A person hangs between two hip plates, and each plate swings on a short axle in a fixed hub beside it. Measured outward from the plate's inner face, the aluminium plate is 18 mm thick with a 26 mm hole, counterbored 35 mm wide and 4 deep from the inner side, which must end up flush; two bearings of 20 x 42 x 12 mm with a 6 mm spacer between them fill the hub from 24 to 54 mm, and their inner rings must be clamped to the axle. The harness pulls on the plate with up to 3 kN, 24 mm inward of its inner face, and up to 4.2 kN can act along the axle when the person leans. The harness is screwed on 38 mm above the axle, and the plate's rows of holes let it go up to 114 mm. Two axles are needed a year.

The harness pulls 48 mm inward of the first bearing, so bending decides the steel. At the 20 mm journal's shoulder it is 3,000 x 48 / 785 = 183 MPa. 42CrMo4, quenched and tempered, yields at about 750, which would leave a factor of 4 with the person upright. In a lean, the force along the axle acts on the plate above it and bends it too. With the harness 38 mm up, that adds at worst 4,200 x 38 / 785 = 203 MPa, and 13 of plain tension: 399 in all, a factor of 1.9. At 114 mm the sum is 806, and such an axle would stay bent. The bearings allow no thicker journal, so the axle is of maraging steel 250, which yields at about 1,700 once aged: a factor of 2.1 at 114 mm and 4.3 at 38.

The bearings and the plate's hole carry the same bending, about 0.3 kN m with the harness at 38 mm and 0.6 at 114, and their designers are asked to check them for both. The bearings look too weak even at 38 mm: angular contact bearings, back to back, hold the axle as if they stood about 32 mm apart, so the first takes 3 + (3 x 47 + 4.2 x 38) / 32 = 12 kN, and one of this size is rated for about 8 at rest. The lean is still to be tested at both heights. Nobody hangs in the harness until the check and the test at 38 mm are passed, and it goes no higher until those at 114 mm are passed too.

The axle is turned from annealed bar, aged at about 480 °C, and then ground on body and journal, since ageing shrinks it a little. Steel with so much nickel blackens poorly, so the axle is left bare and its head is oiled once it sits in the plate.

- A head 34 mm wide and 4 thick fills the counterbore flush and keeps the plate from being pulled inward off the axle. A push outward is left to the press fit: about 50 MPa on 14 mm of hole, which at a friction of 0.1 holds 5.7 kN against 4.2. That needs the full 0.04 mm, so the body is ground to suit the measured hole.
- The 26 mm body is 0.04 oversize and pressed into the plate. It runs on to 24 mm, where its end is the shoulder for the first inner ring. The bending peaks in that corner, and a sharp one would be a notch in the hard steel, so it has a radius of 0.3 mm. The ring's own corner of 0.6 clears it.
- The journal is 0.01 over 20 mm, for a light grip on the rings.
- The axle ends at 53.5 mm, half a millimetre inside the bearing stack. A washer under an M8 screw then clamps the rings and not the axle's end.
- The M8 thread is 16 mm deep.

CAD program (OpenSCAD, mm):

```openscad
// Hip axle.

$fn = 96;
eps = 0.01;

PITCH = 1.25;  // M8
CORE = 6.8;
PRESS = 0.04;
LEAD_IN = 0.5;
GRIP = 0.01;
B7004 = [20, 42, 12];  // standard bearing: bore, outside, width
JOURNAL_7004 = B7004[0] + GRIP;
HIP_AXLE = [[34, 4], [26 + PRESS, 24], [JOURNAL_7004, 53.5]];  // diameter, to z; body and journal are ground to size after ageing
ROOT_R = 0.3;  // in the corner of the journal's shoulder, under the bearing's own corner

// A hole from the origin down z.
module drilled(d, depth) {
    translate([0, 0, -depth])
        cylinder(d = d, h = depth + eps);
}

// A blind thread, with the tap drill's run-out under it.
module tapped(d, depth) {
    drilled(d, depth);
    drilled(CORE, depth + 3 * PITCH);
}

// The profile that the axle is revolved from, with a lead-in on each edge that looks at an end.
module half_section() {
    flange_r = HIP_AXLE[0][0] / 2;
    flange_z = HIP_AXLE[0][1];
    body_r = HIP_AXLE[1][0] / 2;
    body_z = HIP_AXLE[1][1];
    journal_r = HIP_AXLE[2][0] / 2;
    journal_z = HIP_AXLE[2][1];

    polygon([
        [0, 0],
        [flange_r - LEAD_IN, 0],
        [flange_r, LEAD_IN],
        [flange_r, flange_z - LEAD_IN],
        [flange_r - LEAD_IN, flange_z],
        [body_r, flange_z],
        [body_r, body_z - LEAD_IN],
        [body_r - LEAD_IN, body_z],
        for (a = [270:-10:180])
            [journal_r + ROOT_R + ROOT_R * cos(a), body_z + ROOT_R + ROOT_R * sin(a)],
        [journal_r, journal_z - LEAD_IN],
        [journal_r - LEAD_IN, journal_z],
        [0, journal_z]
    ]);
}

difference() {
    rotate_extrude()
        half_section();
    translate([0, 0, HIP_AXLE[2][1]])
        tapped(8, 16);
}
```
